We need a plate to carry the maker's marking on the entry side of an air shower, 300 a year. It goes on the flat front of a door post, about 1.95 m above the floor, where the surface is wiped by hand.

The post is of 1.2 mm sheet and 300 mm wide, with its long edges rounded to 3.7 mm. Measured from its outer top corner, the plate's middle lies 124 mm in and 73 mm down. Around that point the post has four holes of 3.3 mm, at ±111 across and ±58 up and down. They are for blind rivets of 3.2 mm that grip 0.5 to 3 mm in all. The plate must stay on the flat of the post and below its top.

Hands wipe over this plate, so it should be thin, flat and without a sharp rim. I cut it by laser from 0.61 mm stainless 304, which stands wiping without a coating that could wear off.

It measures 235 x 129 mm. That leaves 6.5 mm from each rivet's centre to the edges, about two hole diameters, and keeps the plate 2.8 mm clear of the post's rounded edge and 8.5 mm below its top.

Plate and post together are 0.61 + 1.21 = 1.82 mm, well within the rivets' grip. The holes are 3.4 mm, slightly larger than the post's, so that four rivets go in despite small errors in pitch.

The corners have a radius of 3 mm. The front rim is broken by 0.2 mm, which still leaves two thirds of the thin edge standing.

The part in CadQuery (millimetres):

```python
"""Nameplate."""

import cadquery as cq

PLATE_NAME = 0.61
FINE_BREAK = 0.2
BLIND_RIVET_HOLE = 3.3
NAMEPLATE_W = 235
NAMEPLATE_H = 129
NAMEPLATE_RIVETS = [(i * 111, k * 58) for i in (-1, 1) for k in (-1, 1)]

plate = (
    cq.Workplane("XY")
    .box(NAMEPLATE_W, NAMEPLATE_H, PLATE_NAME, centered=(True, True, False))
    .edges("|Z")
    .fillet(3)
    .faces(">Z")
    .edges()
    .chamfer(FINE_BREAK)
    .faces(">Z")
    .workplane(origin=(0, 0, 0))
    .pushPoints(NAMEPLATE_RIVETS)
    .hole(BLIND_RIVET_HOLE + 0.1)
)

result = plate
```
